- Holds a motor and two gear stages in line beside a floor robot's brush; 100,000 a year.
- Datum: the motor's axis and its mounting face, z = 0. x runs toward the brush, z away from the motor; mm.
- Motor: boss 10 × 2, two M2.5 threads at y ±8.
- Idler: fixed 2 mm pin at x 19.2; gear 29.6 across, z 2.3 to 12.1.
- Output: axis x 36.4; gear 26 across, teeth z 2.5 to 7.5. Its bearing, 12 × 21 × 5, lies at z −5 to 0.
- Brush housing: flat wall behind z = 0, with a notch round the output axis, 25.4 wide and open toward the floor, and holes for 2.2 screws at x 23.8, y ±22.3.
- A separate cover, up to 3.5 thick, closes the open side. A wall stands at z 19.
- The floor is 19 from the output axis.
- Peak output 0.15 N m. Grease inside, hair and dust outside, a warm motor.

The gears run well only if three axes keep their distances beside a warm motor. Glass-filled PBT is stiff, creeps little and hardly swells in damp air. Injection moulding puts all three seats in one piece.

The outline follows the gears, with radii of 14.4, 17.6 and 15.6 mm. Walls of 2 mm then leave at least 0.4 mm round the teeth, and the low end stays 19 − 15.6 = 3.4 mm off the floor. The depth of 12.5 mm clears the idler by 0.4 mm.

The output bearing is pressed into a 20.95 mm seat against a lip 1.2 mm thick. Its 25 mm hub also locates the case in the brush housing's notch, and the two ears hold it there. At peak torque the output teeth push with 0.15/0.0124 = 12 N, a light load for this seat.

Four bosses take the cover's screws. Three stand at the motor's end, at x −12.4 and 5. With these alone, the cover's other end, beside the brush, would reach 52 − 5 = 47 mm past the last screws, and could bow open and let hair in. So the fourth, 5.2 mm across, stands at x 36.4, y 17, on the side away from the floor and 17 − 2.6 − 13 = 1.4 mm clear of the output gear. No point of the cover's rim then lies more than 33 mm from a screw. The cover's designer is asked for an ear to match, 5 mm across with a 2.6 mm hole, and for a fourth screw. Everything draws along the gear axes, so the mould needs no slides.

The model, in CadQuery:

```python
"""Brush gear case."""

import math
import cadquery as cq

SIDES = (1, -1)  # toward +y, toward -y
WALL = 2
DRAFT = 0.6
CORNER = WALL / 2
LEAD_IN = 0.35
BAND = 2.8  # the straight part of a moulded bearing seat
SMALL_PILOT = 1.75
SMALL_CLEAR = 2.6
SMALL_BOSS = 5
GEAR_PIN_D = 2
BRUSH_STAGES = [(0.6, 16, 48), (0.8, 12, 31)]
BRUSH_AXES = [sum(m * (a + b) / 2 for m, a, b in BRUSH_STAGES[:k]) for k in range(3)]
BRUSH_CASE = 12.5
BRUSH_EARS = [(BRUSH_AXES[-1] - 12.6, s * 22.3) for s in SIDES]
BRUSH_SCREWS = [(5, 15.4), (5, -15.4), (-12.4, 0), (BRUSH_AXES[-1], 17)]  # the last holds the cover shut beside the brush


def polar(r, angle, centre=(0, 0)):
    return centre[0] + r * math.cos(math.radians(angle)), centre[1] + r * math.sin(math.radians(angle))


def lean(height, draft=DRAFT):
    return abs(height) * math.tan(math.radians(draft))


def hull(plane, *circles):
    """The outline round three circles (x, r) that stand in a row on the x axis."""
    a, b = [math.degrees(math.acos((p[1] - q[1]) / (q[0] - p[0]))) for p, q in zip(circles, circles[1:])]
    (x0, r0), (x1, r1), (x2, r2) = circles
    return (
        plane.moveTo(*polar(r0, a, (x0, 0)))
        .threePointArc((x0 - r0, 0), polar(r0, -a, (x0, 0)))
        .lineTo(*polar(r1, -a, (x1, 0)))
        .threePointArc(polar(r1, -(a + b) / 2, (x1, 0)), polar(r1, -b, (x1, 0)))
        .lineTo(*polar(r2, -b, (x2, 0)))
        .threePointArc((x2 + r2, 0), polar(r2, b, (x2, 0)))
        .lineTo(*polar(r1, b, (x1, 0)))
        .threePointArc(polar(r1, (a + b) / 2, (x1, 0)), polar(r1, a, (x1, 0)))
        .close()
    )


def spun(*profile, x=0):
    """A profile of (radius, z), revolved about an upright axis."""
    return cq.Workplane("XZ", origin=(x, 0, 0)).polyline(profile).close().revolve(360, (0, 0, 0), (0, 1, 0))


def downward(x, z):
    """A workplane that faces down."""
    return cq.Workplane(cq.Plane(origin=(x, 0, z), xDir=(1, 0, 0), normal=(0, 0, -1)))


BRUSH_BEARING = (12, 21, 5)
BRUSH_MOTOR_SCREWS = [(0, s * 8) for s in SIDES]  # a 385 motor has M2.5 on 16 centres
PRESS, PIN_PRESS = 0.05, 0.02  # interference of the bearing and of the pin in their moulded seats; a lip stops the bearing, and the brush housing's wall closes the pin's open seat

BRUSH_HULL = list(zip(BRUSH_AXES, (14.4, 17.6, 15.6)))
BRUSH_OUT = (BRUSH_AXES[-1], 0)

_, seat, width = BRUSH_BEARING

# The gear room, which leaves the screw bosses standing
posts = cq.Workplane("XY").pushPoints(BRUSH_SCREWS).circle((SMALL_BOSS + 0.1) / 2).extrude(BRUSH_CASE, taper=DRAFT)
room = (
    hull(downward(0, BRUSH_CASE), *[(x, r - WALL) for x, r in BRUSH_HULL])
    .extrude(BRUSH_CASE - WALL, taper=DRAFT)
    .cut(posts)
)
# Round the floor's edges and the two upright corners beside the end boss
room = (
    room.edges()
    .filter(
        lambda e: e.Center().z < WALL + 0.01
        or (e.Center().x < -11 and e.Center().z < BRUSH_CASE - 1)
    )
    .fillet(CORNER)
)

# Drafted pilot holes, SMALL_PILOT across where the screw bites
pilot_mouth = SMALL_PILOT / 2 + lean(BAND)
pilot_depth = BRUSH_CASE - WALL
pilot = cq.Solid.makeCone(pilot_mouth - lean(pilot_depth), pilot_mouth, pilot_depth)
pilots = cq.Workplane("XY", origin=(0, 0, WALL)).pushPoints(BRUSH_SCREWS).eachpoint(lambda loc: pilot.moved(loc), True)

bosses = cq.Workplane("XY").pushPoints(BRUSH_SCREWS).circle((SMALL_BOSS + 0.2) / 2).extrude(BRUSH_CASE, taper=DRAFT)
case = (
    hull(cq.Workplane("XY"), *BRUSH_HULL)
    .extrude(BRUSH_CASE, taper=DRAFT)
    .union(bosses)
    .cut(room)
    .cut(pilots)
)

# Ears, and the holes in the floor
ears = (
    cq.Workplane("XY")
    .pushPoints([(x, y - math.copysign(1.7, y)) for x, y in BRUSH_EARS])
    .slot2D(9.4, 6, 90)
    .extrude(WALL)
)
case = (
    case.union(ears)
    .cut(cq.Workplane("XY").pushPoints(BRUSH_EARS).circle(SMALL_CLEAR / 2).extrude(WALL))
    .cut(cq.Workplane("XY").circle(10.1 / 2).extrude(WALL))
    .cut(cq.Workplane("XY").pushPoints(BRUSH_MOTOR_SCREWS).circle(2.8 / 2).extrude(WALL))
)

# A bore with a lead-in and draft, which fits in a straight band at its floor
r = (seat - PRESS) / 2
flare = r + lean(WALL + width - BAND, 1.2)
bearing_seat = spun(
    (0, WALL),
    (flare + LEAD_IN, WALL),
    (flare, WALL - LEAD_IN),
    (r, BAND - width),
    (r, -width),
    (0, -width),
    x=BRUSH_OUT[0],
)
case = (
    case.union(downward(BRUSH_OUT[0], 0).circle((seat + 4) / 2).extrude(width + 1.2, taper=DRAFT))
    .cut(bearing_seat)
    .cut(downward(BRUSH_OUT[0], -width).circle(17.5 / 2).extrude(2, taper=DRAFT))
)

# The gear pin's bore, with a lead-in at the mouth
pin_r = (GEAR_PIN_D - PIN_PRESS) / 2
case = case.cut(
    spun(
        (0, WALL),
        (pin_r + LEAD_IN, WALL),
        (pin_r, WALL - LEAD_IN),
        (pin_r, 0),
        (0, 0),
        x=BRUSH_AXES[1],
    )
)

result = case
```
